This screw sets a pipette's volume by moving the plunger's upper stop. Heights are from the lower face of its fixed nut, at full setting; from there it screws down 15 mm to zero.

- Nut: M8 × 0.75, height 0 to 8.
- Plunger rod: runs through the screw and turns it by a hexagon, 3.5 across flats, from −1 to 40; it slides 18 mm down.
- Stop bush: M5 × 0.5, 5 long, lower face at 40, adjustable from above. The rod pushes it up with 4.4 N.
- Counter drum: its key, 1.85 wide with its upper corners rounded to 0.9, reaches in to 3.2 from the axis, at 8 to 11, and doesn't move along the axis.
- Brake collet: grips a smooth 8 mm shank at 26 to 29. Its top, 9.5 across, is the stop at zero.
- Room above 29: 9 mm bore, up to 45.2.

Torque is 16 N mm, or 90 against the brake. 20,000 a year.

I turn it from 303 stainless, which cuts a clean fine thread. The lead angle is only 1.8°, so the rod's 4.4 N can't turn it.

The thread runs 21.5 mm up from the lower end, which leaves 6.5 mm engaged at zero. A 7 mm relief ends it, and the shank above stays plain for the brake. At the top an 8.8 × 1 mm head lands on the collet at zero.

Only the lowest 6 mm is a hexagon, broached 3.6 mm across flats. A longer one would be hard to broach and adds nothing, as the rod's hexagon always passes through it. Above, a 4.5 mm bore clears its corners. The M5 thread is 7 mm long, so the 5 mm bush can go 2 mm deeper.

The keyway is 2 mm wide and 0.9 deep, which leaves 0.85 mm over the bore. It ends 26.3 mm up, 0.3 past the drum's key at zero.

The model, in build123d:

```python
"""Volume screw."""

from build123d import *

BASE = (Align.CENTER, Align.CENTER, Align.MIN)
SCREW_D, PITCH, TURNS = 8, 0.75, 20  # M8 x 0.75
STROKE = PITCH * TURNS
HEX_AF = 3.5
NUT_Z = 41
NUT_H = 8
SCREW_L, SCREW_BORE, HEX_L, RELIEF_D, RELIEF_W, HEAD_D, HEAD_H = 45, 4.5, 6, 7, 1.5, 8.8, 1
BUSH_D = 5
KEY_W, KEY_H, KEY_R = 2, 3, 3.1
THREAD_L = STROKE + NUT_H - 1
CAGE_Z = 49


def turned(*profile, mode=Mode.ADD, start=0, arc=360):
    """Revolves an outline of (radius, z) about Z."""
    with BuildSketch(Plane.XZ.rotated((0, 0, start))) as outline:
        Polygon(*profile, align=None)
    return revolve(outline.sketch, Axis.Z, arc, mode=mode)


KEYWAY_END = CAGE_Z + KEY_H + STROKE - NUT_Z - KEY_W / 2 + 0.3  # its end stays clear of the key


def make_tube(outside, inside, length):
    with BuildPart() as tube:
        Cylinder(outside / 2, length, align=BASE)
        Cylinder(inside / 2, length, align=BASE, mode=Mode.SUBTRACT)
    return tube.part


r, top, head = SCREW_D / 2, SCREW_L, HEAD_D / 2
with BuildPart() as screw:  # its head lands flat on the collet at zero
    turned((0, 0), (r - 0.5, 0), (r, 0.5), (r, top - HEAD_H), (head, top - HEAD_H), (head, top - 0.3), (head - 0.3, top), (BUSH_D / 2, top), (BUSH_D / 2, top - 7),
           (SCREW_BORE / 2, top - 7), (SCREW_BORE / 2, HEX_L), (0, HEX_L - 0.3 * SCREW_BORE))
    with Locations((0, 0, THREAD_L)):  # thread relief
        add(make_tube(2 * SCREW_D, RELIEF_D, RELIEF_W), mode=Mode.SUBTRACT)
    with BuildSketch():
        RegularPolygon(HEX_AF / 2 + 0.05, 6, major_radius=False)
    extrude(amount=HEX_L + 1, mode=Mode.SUBTRACT)
    with BuildSketch(Plane.YZ.offset(KEY_R)):
        SlotCenterToCenter(2 * KEYWAY_END, KEY_W, rotation=90)
    extrude(amount=2, mode=Mode.SUBTRACT)

result = screw.part
```
